The brand wants a band of its green on the left flank of a grey robotic mower, low down behind the drive wheel. Datum: floor under the drive axle, x rearward, y to the right, z up, in mm.

- It is welded into a recess in the skirt, which is of grey ASA. The recess is 1.5 deep and runs from x = 120 to about 213 and from z = 61.7 to 82.3.
- The skirt's surface there, in plan at z = 72, runs from (112, -166) to a rounded corner at (135, -198) and on to (215, -178). It leans inward by about 3 mm over 46 mm of height.
- The band wraps round that corner.
- Sun, hose jets, and scrapes along walls and borders.
- No load of its own, and nothing for a fingernail or a twig to lift.
- 30,000 a year.

A separate moulding in green ASA keeps its colour through scrapes, because the colour goes all the way through, and it stands the sun.

The band is 20 mm high in a recess of 20.6, so 0.3 mm stays free above and below. It runs from x = 120 to the recess's slanting rear end, with 0.3 mm free there too: to x = 216 at its lower edge and 210 at its upper one. A band cut off upright at x = 202 would miss the brief: behind it, 8 to 14 mm of the recess would lie open down to the floor, and a fingernail or a twig would get at the edge's foot. Its back follows the recess floor round the corner and touches it all over, which gives the joint its full area.

It is about 2.1 mm thick. 1.5 of that lies in the recess, so its edges are mostly covered, the rear one too, and 0.6 stands proud of the skirt. The green therefore takes a scrape before the grey right beside it does. It doesn't shield the skirt's lower edge, at z = 50: over the 12 mm from the band down to there, the lean brings the grey out by 12 x 3 / 46 = 0.8 mm, against the band's 0.6. An upright wall scrapes that edge first.

Near the front end are two grooves, 1.6 wide, about 10 long and 0.8 deep. The mould opens sideways, straight out from the flank. Grooves and curved face all draw that way, so no slide is needed.

The part in FreeCAD (millimetres):

```python
"""The green band on the left flank."""

import math
import FreeCAD as App
import Part
from FreeCAD import Vector

SIDE_RINGS = [
    [(110, 150, 40), (111, 167, 40), (134, 200, 40), (224, 178, 40), (238, 150, 40)],
    [(112, 150, 86), (113, 166, 86), (135, 197, 86), (211, 178, 88), (224, 150, 88)],
    [(120, 152, 96), (121, 164, 96), (139, 188, 96), (206, 173, 96), (216, 152, 96)],
]
SIDE_BLENDS = [5, 5, 12, 6, 5], [0, 4, 0]
INSERT_Z, INSERT_X = (62, 82), (120, 213)  # the rear end slants with the recess's, 3 to either side of this x


def block(x0, x1, y0, y1, z0, z1):
    return Part.makeBox(abs(x1 - x0), abs(y1 - y0), abs(z1 - z0), Vector(min(x0, x1), min(y0, y1), min(z0, z1)))


def eased(points, blends, closed):
    """Each corner of a run of points with the two points where its blend begins and ends."""
    out = []
    for k, corner in enumerate(points):
        if not closed and k in (0, len(points) - 1):
            out.append(corner)
            continue
        ends = []
        for j in (k - 1, (k + 1) % len(points)):
            side = points[j] - corner
            ends.append(corner + side * min(blends[k] / side.Length, 0.9 * blends[k] / (blends[k] + blends[j])))
        out += [ends[0], corner, ends[1]]
    return out


def bezier_face(poles):
    surface = Part.BezierSurface()
    surface.increase(len(poles) - 1, len(poles[0]) - 1)
    for i, row in enumerate(poles, 1):
        for j, pole in enumerate(row, 1):
            surface.setPole(i, j, pole)
    return surface.toShape()


def bezier_edge(poles):
    curve = Part.BezierCurve()
    curve.setPoles(poles)
    return curve.toShape()


def sculpted(rings, blends, inset=0.0):
    """A faceted body through rings of corners, with every edge blended. The first and last ring are flat.
    blends: for each corner of a ring, and for each ring. inset: the same body, so much smaller."""
    round_ring, along = blends
    rows = [eased([Vector(*corner) for corner in ring], round_ring, True) for ring in rings]
    net = [list(row) for row in zip(*(eased(list(column), along, False) for column in zip(*rows)))]
    high, wide = len(net), len(net[0])
    areas = [sum((a.cross(b) for a, b in zip(row, row[1:] + row[:1])), Vector()).normalize() for row in (net[0], net[-1])]
    hand = math.copysign(1, areas[0].dot(sum(net[-1], Vector()) - sum(net[0], Vector())))
    normals = [[(net[i][(j + 1) % wide] - net[i + 1][j]).cross(net[i + 1][(j + 1) % wide] - net[i][j]).normalize() * hand for j in range(wide)] for i in range(high - 1)]
    ends = {0: (net[0][0], areas[0] * hand), high - 1: (net[-1][0], areas[1] * -hand)}
    for i in range(high):
        for j in range(wide):
            near = [normals[a][b] for a in (i - 1, i) for b in (j - 1, j) if 0 <= a < high - 1]
            mean = sum(near, Vector()) * (1 / len(near))
            point = net[i][j] - mean * (inset / mean.dot(mean))
            if i in ends:
                origin, inward = ends[i]
                point = point + inward * (inset - (point - origin).dot(inward))
            net[i][j] = point
    round_spans = [span for k in range(0, wide, 3) for span in ((k, k + 1, k + 2), (k + 2, (k + 3) % wide))]
    long_spans = [(0, 1), *(span for k in range(1, high - 1, 3) for span in ((k, k + 1, k + 2), (k + 2, k + 3)))]
    faces = [bezier_face([[net[i][j] for j in columns] for i in lines]) for lines in long_spans for columns in round_spans]
    faces += [Part.Face(Part.Wire([bezier_edge([row[j] for j in columns]) for columns in round_spans])) for row in (net[0], net[-1])]
    skin = Part.makeCompound(faces)
    skin.sewShape()
    return Part.makeSolid(skin.Shells[0])


def side_guard(inset):
    return sculpted(SIDE_RINGS, SIDE_BLENDS, inset)


def insert_band(x0, x1):
    low, top = INSERT_Z
    corners = [(x0, low), (x1 + 3, low), (x1 - 3, top), (x0, top), (x0, low)]
    profile = Part.makePolygon([Vector(x, 168, z) for x, z in corners])
    return Part.Face(profile).extrude(Vector(0, 230 - 168, 0))


def make_right_insert():
    low, top = INSERT_Z
    band = side_guard(-0.6).common(insert_band(*INSERT_X))
    band = band.cut(side_guard(1.48))
    groove_floor = side_guard(0.2)
    for z in (low + 6.5, top - 6.5):
        band = band.cut(block(INSERT_X[0] + 2, INSERT_X[0] + 8, 160, 230, z - 0.8, z + 0.8).cut(groove_floor))
    return band


def make_left_insert():
    return make_right_insert().mirror(Vector(0, 0, 0), Vector(0, 1, 0))


result = make_left_insert()
Part.show(result)
```
